Two brackets under a crawler's deck carry the pin about which its front wheels roll. They work in sea water. Datum: the pin's axis, y up.

- Deck underside at y 87: M8 screws at x 0, ±32; 5 mm pins at x ±16, placed within 0.02.
- Plastic bush, 46 outside and 20 long, pressed in and locked against turning by an M5 screw.
- Rear bracket: two rubber stops on M8 screws at (±35.4, 22.6).
- Front bracket: a pod's flat lid lies against it. Two M6 screws pass through at (±17.5, 54); M5 heads, 8.5 across and 5 high, stand out of the lid at x 0, ±35, y 54.
- A fall into a safety line: 3,000 N, 341 mm from the far bush with the bushes 80 apart, gives 12.8 kN sideways at the bore. In a fall while climbing, the line pulls along the pin instead, 168 mm beside it: 3,000 N of thrust on one bracket's bush, with 6.3 kN sideways.

Ten a year.

A force of 12.8 kN, 87 mm below the deck, makes 1,110 N·m at the joint. A 20 × 92 section, less its screw and pin holes, takes that at about 43 MPa, and the outermost M8 pulls with about 10 kN. A fall while climbing is harder on it: the thrust makes 261 N·m across the 20 mm, and the side force 548 N·m along the 92. Together they give about 64 MPa, and about 14 kN in the outermost M8, as the screws stand only 10 mm from the slab's face. 6061-T6 yields at about 276 MPa and an M8 of A4-80 at about 22 kN, so both hold. So the bracket is a plain slab of 6061-T6, 20 thick to suit the bush and 92 wide for the screws' spread.

It is milled from plate. The bore and the reamed pin holes on top decide whether the two bushes line up.

Below the bore the outline is rounded and leaves 10 mm of metal, through which the M5 screw reaches into the bush.

Three 11 mm pockets, 5.5 deep, swallow the lid's screw heads, so the pod lies flat. Both brackets get the stop and pod holes, although each uses only one set. That way a single program makes them, and either fits either place.

The part in FreeCAD (millimetres):

```python
"""Roll bearer. The roll axis is z; y points to the deck."""

from math import asin, cos, degrees, radians, sin, tan
import FreeCAD as App
import Part
from FreeCAD import Vector

LEAD = 0.5  # lead-in chamfer
PITCH = {3: 0.5, 4: 0.7, 5: 0.8, 6: 1, 8: 1.25, 10: 1.5, 12: 1.75}
CLEAR = {3: 3.4, 4: 4.5, 5: 5.5, 6: 6.6, 8: 9, 10: 11}
HEAD = {3: 5.5, 4: 7, 5: 8.5, 6: 10, 8: 13, 10: 16}  # ISO 4762
DOWEL = {"d": 5, "sunk": 7}  # ISO 2338
ROLL_Z, ROLL_LIMIT = 155, 35
DECK_Z = 242
BEARER_THICK = 20
BEARER_WIDE = 92
BEARER_R = 33
BEARER_SCREW_Y = (-32, 0, 32)
BEARER_DOWEL_Y = (-16, 16)  # they line up the two bushes and set the pin's end play
BUSH_OD = 46
STOP = {"wide": 16, "peg_r": 42, "sleeve_d": 16}
PEG_ANGLE = ROLL_LIMIT + degrees(asin((STOP["wide"] + STOP["sleeve_d"]) / 2 / STOP["peg_r"]))
POD_SCREWS = ([(x, y) for y in (-51, 51) for x in (-70, -35, 0, 35, 70)]
              + [(x, y) for x in (-95, 95) for y in (-45, 45)] + [(-101, 0), (101, 0)])
POWER_POD_Z = 260
POD_MOUNTS = ((-17.5, -51), (17.5, -51))


def polar(r, angle):
    return r * cos(radians(angle)), r * sin(radians(angle))


def plain_hole(d, depth, at, into):
    return Part.makeCylinder(d / 2, depth, at, into)


def drilled_hole(d, depth, at, into):
    drill_point = Part.makeCone(d / 2, 0, d / 2 / tan(radians(59)), at + into * depth, into)
    return plain_hole(d, depth, at, into).fuse(drill_point)


def tapped_hole(thread, grip, at, into):
    """Blind, for a screw that goes `grip` deep: tapped 1.5 pitches further, drilled 2 more."""
    pitch = PITCH[thread]
    core, tapped = round(thread - pitch + 0.01, 1), round(grip + 1.5 * pitch + 0.04, 1)
    return plain_hole(thread, tapped, at, into).fuse(drilled_hole(core, tapped + 2 * pitch, at, into))


def dowel_hole(at, into, deep=DOWEL["sunk"]):
    """Blind, reamed `deep`."""
    core = DOWEL["d"] - 0.2
    return plain_hole(DOWEL["d"], deep, at, into).fuse(drilled_hole(core, deep + 0.5, at, into))


PEGS = [polar(STOP["peg_r"], 90 + side * PEG_ANGLE) for side in (-1, 1)]
BUSH_LOCK = Vector(0, -BEARER_R, BEARER_THICK / 2)  # this screw's tip stands in a hole of the bush
LID_HEADS = [(x, y) for x, y in POD_SCREWS if y < 0 and abs(x) < BEARER_WIDE / 2]  # lid screws whose heads lie in the bearer


def bearer_top(row):
    return [Vector(x, DECK_Z - ROLL_Z, BEARER_THICK / 2) for x in row]


def behind_pod(points):
    return [Vector(x, POWER_POD_Z + y - ROLL_Z, BEARER_THICK) for x, y in points]


half, top = BEARER_WIDE / 2, DECK_Z - ROLL_Z
bearer = Part.makeBox(BEARER_WIDE, top + BEARER_R, BEARER_THICK, Vector(-half, -BEARER_R, 0))
corners = [e for e in bearer.Edges
           if abs(e.CenterOfMass.y + BEARER_R) < 1e-6 and abs(e.CenterOfMass.z - BEARER_THICK / 2) < 1e-6]
bearer = bearer.makeFillet(BEARER_R, corners)

bearer = bearer.cut(Part.makeCylinder(BUSH_OD / 2, BEARER_THICK))
bore_rims = [e for e in bearer.Edges
             if isinstance(e.Curve, Part.Circle) and abs(e.Curve.Radius - BUSH_OD / 2) < 1e-6]
bearer = bearer.makeChamfer(LEAD, bore_rims)

down, from_deck = Vector(0, 0, -1), Vector(0, -1, 0)
holes = [Part.makeCylinder(8 / 2, BEARER_THICK, Vector(x, y, 0)) for x, y in PEGS]
holes += [plain_hole(CLEAR[6], BEARER_THICK, at, down) for at in behind_pod(POD_MOUNTS)]
holes += [plain_hole(HEAD[5] + 2.5, 5.5, at, down) for at in behind_pod(LID_HEADS)]
holes += [tapped_hole(8, 15, at, from_deck) for at in bearer_top(BEARER_SCREW_Y)]
holes += [dowel_hole(at, from_deck) for at in bearer_top(BEARER_DOWEL_Y)]
holes.append(plain_hole(5, BEARER_R - BUSH_OD / 2 + 1, BUSH_LOCK, Vector(0, 1, 0)))
for hole in holes:
    bearer = bearer.cut(hole)

result = bearer.removeSplitter()
Part.show(result)
```
